On top of a rotor hub sits a small round circuit board. Above it we want a cover that also carries the hub's accelerometer, exactly on the rotor axis.

Four threaded M3 posts stand on a 40 mm circle, 90° apart, with their tops in one plane. Call that plane zero. The board lies 10 below it, is 62 in diameter, and has plugs near its rim that must stay within reach.

The accelerometer is 17 square and 16 high, weighs 12 g, and has an M4 stud 4 long. It reads up to 50 g, so its seat must not flex. The hub turns at 1700 rpm in open air. We build a single one.

A plain round disc is enough, and being round it stays in balance. I mill it from 6061 plate.

The thickness follows from the accelerometer's stud: 4 mm takes all of it in an M4 thread through the centre, more than five turns. The load is tiny, 12 g at 50 g being 6 N, so 4 mm is also stiff across the 40 mm post circle.

The diameter is 50. That leaves 3.3 of metal outside each 3.4 screw hole and keeps the disc 6 inside the board's edge, so the plugs can be reached from the side. The sensor's corners lie 12 from the centre and the screw heads begin at about 17, so a key reaches every screw with the sensor in place.

CAD program (build123d, mm):

```python
"""Hub cap."""

import math
from build123d import *

HUB_POSTS_R = 20
CAP_D = 50
CAP_T = 4
METRIC = {3: (0.5, 3.4, 5.5, 2.5, 5.5), 4: (0.7, 4.5, 7, 3, 7), 5: (0.8, 5.5, 8.5, 4, 8), 6: (1, 6.6, 10, 5, 10), 8: (1.25, 9, 13, 6, 13),
          10: (1.5, 11, 16, 8, 16), 12: (1.75, 13.5, 18, 10, 18), 14: (2, 15.5, 21, 12, 21), 16: (2, 17.5, 24, 14, 24)}
DOWN = (Align.CENTER, Align.CENTER, Align.MAX)


def circle_of(d, count, start=0):
    return [(d / 2 * math.cos(a), d / 2 * math.sin(a)) for a in (math.radians(start + 360 * k / count) for k in range(count))]


def drilled(d, depth):
    Cylinder(d / 2, depth, align=DOWN, mode=Mode.SUBTRACT)


def tapped(d, depth, blind=True):
    drilled(d, depth)
    if blind:
        drilled(d - METRIC[d][0], depth + 3 * METRIC[d][0])


HUB_POSTS = circle_of(2 * HUB_POSTS_R, 4)

with BuildPart() as cap:
    with BuildSketch():
        Circle(CAP_D / 2)
        with Locations(*HUB_POSTS):
            Circle(METRIC[3][1] / 2, mode=Mode.SUBTRACT)
    extrude(amount=CAP_T)
    with Locations((0, 0, CAP_T)):
        tapped(4, CAP_T, blind=False)

result = cap.part
```
